The back wall of an indoor robot's lower housing, which carries its controls and charging contacts. Seen from behind: x from the centreline, z above the floor, mm.
- Side walls: outer faces at x ±175, lower edge z 95.
- Upper housing rests at z 329 on a lip 20 deep, which meets the side walls' lips at 45°.
- Flush hatch 186×80 at 0/274.
- Gauge glass 60.2×38.2 at 0/177.5.
- Two live strips, 80×10, round-ended, at z 100 and 120, on an insulating block 116 wide that reaches down to z 62. The block is backed by the chassis.
- Stop button's cup: 55 opening at −76.5/163.5.
- M22 switch 109/170; M8 socket 73.5/170; M16 receivers ±15/74.5.
- Wiped daily with disinfectant; corners must look seamless.
- 300 a year.

One sheet of 1.2 mm DC01 carries every opening, so the laser sets all their positions in one go. The panel is welded to its neighbours, ground flush at the corners and powder coated with them.

It has a single bend. The lip at the top is mitred at 45° to meet the side lips, and it stiffens the edge above the hatch.

The lower edge follows the side walls at z 95, except in the middle. There a tab 116 mm wide runs down to z 58. It holds the receivers and hides the lower part of the insulating block.

The strips are live while charging, so their slots are 85 × 15 mm, which keeps bare brass 2.5 mm from the steel all round. That leaves a 5 mm web between the slots. It carries little load, as the chassis backs the block against the dock's push. The hatch has a gap of 0.8 mm on each side for paint and scatter.

CAD program (OpenSCAD, mm):

```openscad
// Rear panel.

$fn = 96;

WIDTH = 350;
LENGTH = 480;
SKIRT_Z = 95;
SEAM_Z = 329;
SKIN = 1.2;
LIP = 20; // flanges at the seam
END_IN = LENGTH / 2 - SKIN;
HATCH_SIZE = [186, 80];
HATCH_Z = 274;
GAUGE_SIZE = [61, 39];
GAUGE_Z = 177.5;
STOP_AT = [-76.5, 163.5];
CUP_D = 55;
BUTTON_AT = [109, 170];
SOCKET_AT = [73.5, 170];
BUTTON_HOLE = 22.3; // IEC 60947-5-1 mounting hole
STRIP_SLOT = [85, 15];
STRIP_Z = 110;
STRIP_PITCH = 20;
TAB_W = 116;
TAB_Z = 58;
RECEIVER_X = 15;
RECEIVER_Z = 74.5;
BARREL_HOLE = 16.3;

WALL_TOP = SEAM_Z - 2 * SKIN;
MITRE = 2 * SKIN + 0.3;
eps = 0.1;

module rounded_rectangle(size, r) {
    offset(r = r)
        square([size.x - 2 * r, size.y - 2 * r], center = true);
}

module slot(size) {
    hull()
        for (side = [-1, 1])
            translate([side * (size.x - size.y) / 2, 0])
                circle(d = size.y);
}

module hole(at, d) {
    translate(at)
        circle(d = d);
}

function arc(r, from, to, steps = 24) =
    [for (i = [0:steps]) let (a = from + (to - from) * i / steps) r * [cos(a), sin(a)]];

module wall_outline() {
    translate([-WIDTH / 2, SKIRT_Z])
        square([WIDTH, WALL_TOP - SKIRT_Z]);
    translate([0, SKIRT_Z])
        rounded_rectangle([TAB_W, 2 * (SKIRT_Z - TAB_Z)], 1.5);
}

module wall() {
    translate([0, -END_IN, 0])
        rotate([90, 0, 0])
            linear_extrude(SKIN)
                difference() {
                    wall_outline();
                    translate([0, HATCH_Z])
                        rounded_rectangle(HATCH_SIZE + [1.6, 1.6], 2.8);
                    translate([0, GAUGE_Z])
                        rounded_rectangle(GAUGE_SIZE, 0.6);
                    for (side = [-1, 1])
                        translate([0, STRIP_Z + side * STRIP_PITCH / 2])
                            slot(STRIP_SLOT);
                    hole(STOP_AT, CUP_D);
                    hole(BUTTON_AT, BUTTON_HOLE);
                    hole(SOCKET_AT, 8.3);
                    for (side = [-1, 1])
                        hole([side * RECEIVER_X, RECEIVER_Z], BARREL_HOLE);
                }
}

// The mitred flange that turns in along the top of a wall; its bend has an inside radius of one thickness.
module seam_lip(half) {
    leg = LIP - 2 * SKIN;
    translate([0, -END_IN + SKIN, WALL_TOP])
        intersection() {
            rotate([90, 0, 90])
                linear_extrude(2 * half + 2, center = true)
                    polygon(concat(
                        [[-2 * SKIN, -SKIN]],
                        arc(2 * SKIN, 180, 90),
                        [[leg + 1, 2 * SKIN], [leg + 1, SKIN]],
                        arc(SKIN, 90, 180),
                        [[-SKIN, -SKIN]]
                    ));
            translate([0, 0, -2 * SKIN])
                linear_extrude(4 * SKIN + eps)
                    polygon([
                        [half, -2 * SKIN - eps], [half, 0], [half - leg, leg],
                        [leg - half, leg], [-half, 0], [-half, -2 * SKIN - eps]
                    ]);
        }
}

union() {
    wall();
    seam_lip(WIDTH / 2 - MITRE);
}
```
